Standing on the right of a benchtop dispenser, this column joins base to beam and leads a 6 mm motor cable up inside; heights here are from the bench and depths from its front face. The base has M6 threads 45 and 110 mm up, 16 and 99 mm deep, with 5 mm dowels 78 mm up at the same depths; the beam's end has M6 threads 411 and 497 mm up, 42 and 103 mm deep, with 5 mm dowels 421 and 487 mm up, 42 mm deep; 24 mm cable ways open inward 78 mm up, 57.5 mm deep, and 426 mm up, 65 mm deep; a front cover's M3 screws are 438 and 470 mm up, 21 mm outward; 1.5 mm end caps, each with M3 screws 30 and 85 mm deep, close the column, and their outer faces are 22 and 505.5 mm up. The moving head pushes it sideways with 15 N in work and 500 N in an overrun, both 415 mm up, a mirror-image column stands opposite, and the yearly need is 400.

A hollow section carries the cable and resists bending with little metal. It is extruded in 6063-T6, 35 × 115 mm with 5 mm walls and two 3 mm ribs, and one die also serves the opposite column.

Sideways, the section has about 280,000 mm⁴. In work, 15 N bends it by some 0.007 mm above the upper base bolts. In an overrun, 500 N × 337 mm = 168 N m gives about 14 MPa at the lower cable way.

Bolts through a hollow column could crush it. Here 11 mm holes in the outer wall let the M6 heads in, so they bear on the inner wall and clamp only 5 mm. The dowel holes are 0.02 mm over size, to slip on. Four round ones could jam: a 5 mm m6 dowel measures up to 5.012 mm, which leaves as little as 0.008 mm of play, while pitches held to ±0.02 mm in column and mate can differ by 0.04 mm. So only the front base hole and the lower beam hole are round; the rear base hole is a slot 5.02 mm wide and 1 mm longer from front to back, and the upper beam hole a like slot 1 mm longer up and down. The beam's screws in the opposite column are tightened only once this column is on, so that the beam's end can follow its dowels. Each rib swells to an 8 mm boss that is tapped M3 at both ends for the end caps. Two shallow grooves run down each side.

CAD program (FreeCAD, mm):

```python
"""Right column. Hollow extrusion; x = 0 is its inner face and y = 0 its front. The bolts go in through the outer wall."""

import FreeCAD as App
import Part
from FreeCAD import Vector

CLEAR = {3: 3.4, 4: 4.5, 5: 5.5, 6: 6.6, 8: 9}  # ISO 273 clearance holes
COUNTERBORE = {3: 6, 4: 8, 5: 9.5, 6: 11}
FIT, LEAD_IN = 0.02, 0.3  # press seats are reamed that much under, slip seats over; chamfer at their mouths
DOWEL = 5
SHEET = 1.5
BASE_W = 470
FOOT_H = 20
BOTTOM_T = 2
FLOOR_Z = FOOT_H + BOTTOM_T
COLUMN_W, COLUMN_D, COLUMN_Y, COLUMN_TOP = 35, 115, 385, 505.5
COLUMN_LINES = (30, 85)  # grooves behind the front face; a rib stands behind each
COLUMN_WALL, COLUMN_RIB, COLUMN_BOSS, CAP_T = 5, 3, 8, SHEET
COLUMN_LIP_R = 0.4  # on the lips of the grooves
COLUMN_BOLT_Y, COLUMN_BOLT_Z = (401, 484), (45, 110)
COLUMN_DOWEL = 5
DOWEL_FLOAT = 1  # lengthwise room of a dowel in its slot
DUCT_D, DUCT_Y, DUCT_Z = 24, COLUMN_Y + COLUMN_D / 2, 78  # cable way from base to column
UPPER_DUCT = (450, 426)  # cable way from column to beam
BEAM_Z = 454
X_COVER_SCREW_X = 256
COVER_SCREW_U = 16
LIP_W = 34
BEAM_BOLT_U = 43
BEAM_BOLT_W = (-8, -69)
BEAM_DOWEL_U = 33

UP = Vector(0, 0, 1)
DOWN = Vector(0, 0, -1)
LEFT = Vector(-1, 0, 0)
RIGHT = Vector(1, 0, 0)
BACK = Vector(0, 1, 0)
SIDES = (-1, 1)


def beam_point(u, w):
    """A point of the beam's seat on the column's inner face; u goes up and w to the front."""
    return Vector(0, LIP_W - w, BEAM_Z + u)


def holes(points, way, d, depth):
    return [Part.makeCylinder(d / 2, depth, p, way) for p in points]


def seats(points, way, d, depth):
    """Holes that fit, with a lead-in chamfer."""
    mouth_r = d / 2 + LEAD_IN
    return holes(points, way, d, depth) + [Part.makeCone(mouth_r, 0, mouth_r, p, way) for p in points]


COLUMN_BOLTS = [Vector(COLUMN_W, y - COLUMN_Y, z) for y in COLUMN_BOLT_Y for z in COLUMN_BOLT_Z]
BEAM_BOLTS = [beam_point(s * BEAM_BOLT_U, w) + Vector(COLUMN_W, 0, 0) for s in SIDES for w in BEAM_BOLT_W]
FRONT_SEAT, REAR_SLOT = [Vector(0, y - COLUMN_Y, DUCT_Z) for y in COLUMN_BOLT_Y]  # for the base's dowels
LOWER_SEAT, UPPER_SLOT = [beam_point(s * BEAM_DOWEL_U, BEAM_BOLT_W[0]) for s in SIDES]  # for the beam's dowels


def column_extrusion():
    z = FLOOR_Z + CAP_T
    length = COLUMN_TOP - FLOOR_Z - 2 * CAP_T
    body = Part.makeBox(COLUMN_W, COLUMN_D, length, Vector(0, 0, z))
    body = body.makeFillet(1.5, [e for e in body.Edges if e.Length > COLUMN_D + 1])

    cavity = Part.makeBox(COLUMN_W - 2 * COLUMN_WALL, COLUMN_D - 2 * COLUMN_WALL, length,
                          Vector(COLUMN_WALL, COLUMN_WALL, z))
    for y in COLUMN_LINES:
        cavity = cavity.cut(Part.makeBox(COLUMN_W, COLUMN_RIB, length, Vector(0, y - COLUMN_RIB / 2, z)))
        cavity = cavity.cut(Part.makeCylinder(COLUMN_BOSS / 2, length, Vector(COLUMN_W / 2, y, z)))
    body = body.cut(cavity)

    grooves = [Part.makeBox(2, 2, length, Vector(x - 1, y - 1, z)) for x in (0, COLUMN_W) for y in COLUMN_LINES]
    body = body.cut(grooves).removeSplitter()
    lips = []
    for e in body.Edges:
        c = e.CenterOfMass
        on_side = min(abs(c.x), abs(c.x - COLUMN_W)) < 0.001
        if e.Length > COLUMN_D + 1 and on_side and COLUMN_WALL < c.y < COLUMN_D - COLUMN_WALL:
            lips.append(e)
    return body.makeFillet(COLUMN_LIP_R, lips)


def dowel_slot(at, d, way):
    """One dowel of each pair stands in a round seat and places the column; the other stands in a slot and only squares it"""
    r = (d + FIT) / 2
    side = RIGHT.cross(way) * r
    a = at - way * (DOWEL_FLOAT / 2)
    b = at + way * (DOWEL_FLOAT / 2)
    outline = Part.Wire([
        Part.LineSegment(a - side, b - side).toShape(),
        Part.Arc(b - side, b + way * r, b + side).toShape(),
        Part.LineSegment(b + side, a + side).toShape(),
        Part.Arc(a + side, a - way * r, a - side).toShape(),
    ])
    return Part.Face(outline).extrude(RIGHT * COLUMN_WALL)


bolts = COLUMN_BOLTS + BEAM_BOLTS
column = column_extrusion()
column = column.cut(seats(bolts, LEFT, COUNTERBORE[6], COLUMN_WALL))
column = column.cut(holes(bolts, LEFT, CLEAR[6], COLUMN_W))
column = column.cut(seats([FRONT_SEAT], RIGHT, COLUMN_DOWEL + FIT, COLUMN_WALL))
column = column.cut(seats([LOWER_SEAT], RIGHT, DOWEL + FIT, COLUMN_WALL))
column = column.cut([dowel_slot(REAR_SLOT, COLUMN_DOWEL, BACK), dowel_slot(UPPER_SLOT, DOWEL, UP)])
mouths = [e for e in column.Edges if abs(e.CenterOfMass.x) < 0.001
          and any((e.CenterOfMass - at).Length < DOWEL for at in (REAR_SLOT, UPPER_SLOT))]
column = column.makeChamfer(LEAD_IN, mouths)
column = column.cut(holes([Vector(0, y - COLUMN_Y, z) for y, z in ((DUCT_Y, DUCT_Z), UPPER_DUCT)],
                          RIGHT, DUCT_D, COLUMN_WALL))
column = column.cut(holes([Vector(COLUMN_W / 2, y, COLUMN_TOP - CAP_T) for y in COLUMN_LINES], DOWN, 3, 9))
column = column.cut(holes([Vector(COLUMN_W / 2, y, FLOOR_Z + CAP_T) for y in COLUMN_LINES], UP, 3, 9))
column = column.cut(holes([Vector(X_COVER_SCREW_X - BASE_W / 2, 0, BEAM_Z + s * COVER_SCREW_U) for s in SIDES],
                          BACK, 3, COLUMN_WALL))

result = column
Part.show(result)
```
